- Keeps the two deck plates of a drone's hub at their distance, inside the ring of arm clamps.
- Datum: the pillar's axis, on the lower plate's top face. The upper plate's underside is 60 mm above it.
- Both plates are 3 mm thick, with a 4.5 mm hole on the axis. An M4 x 10 button-head screw comes through each.
- The nearest fixed neighbour, a fuse holder, is 15 mm from the axis.
- In a hard landing the upper deck and its instruments, about 2 kg, press down at 12 g: some 60 N on each pillar.
- Covered, but not sealed from damp air.
- 240 needed a year.

Only the 60 mm length matters here, since it sets the plates parallel with the other supports. The load is small: 60 N on this section is about 1 MPa.

I use 10 mm round bar in 6061. It leaves 3 mm of metal round an M4 thread, and stays well inside the 15 mm of free space. Drawn bar needs no work on its outside, so the lathe only faces it to length, chamfers both ends by 0.5 mm and taps them.

Each thread is 10 mm deep. The screw passes 3 mm of plate and reaches 7 mm into the pillar, so it can't bottom before its head is tight. Both ends are alike, so the pillar can't go in upside down. Anodising protects it from damp.

CAD program (build123d, mm):

```python
"""Standoff. Origin: on the axis at mid-length, 30 mm above the lower plate's top face."""

from functools import cache
from build123d import *

LEAD_IN = 0.5
PITCH = {3: 0.5, 4: 0.7, 5: 0.8, 6: 1, 8: 1.25}  # ISO 261 coarse
PLATE_IN = 30  # the inner face of each plate
POST_THREAD = 10
STANDOFF_D = 10
Z = Vector(0, 0, 1)


def facing(point, way):
    """A place whose z axis points that way."""
    return Location(Plane(point, z_dir=way))


def turned(profile):
    """The solid of revolution of (diameter, z) points about z."""
    with BuildPart() as body:
        with BuildSketch(Plane.XZ):
            Polygon(*[(d / 2, z) for d, z in profile], align=None)
        revolve(axis=Axis.Z)
    return body.part


def tap_drill(m):
    return round(m - PITCH[m] + 0.01, 1)


@cache
def tapped(m, depth):
    """A blind thread down from z = 0, drilled three pitches deeper."""
    core, deep = tap_drill(m), depth + 3 * PITCH[m]
    return turned([(0, 0), (m, 0), (m, -depth), (core, -depth), (core, -deep), (0, -deep - 0.3 * core)])


with BuildPart() as standoff:
    Cylinder(STANDOFF_D / 2, 2 * PLATE_IN)
    chamfer(standoff.edges().filter_by(GeomType.CIRCLE), LEAD_IN)
    with Locations(facing(Z * PLATE_IN, Z), facing(Z * -PLATE_IN, -Z)):
        add(tapped(4, POST_THREAD), mode=Mode.SUBTRACT)

result = standoff.part
```
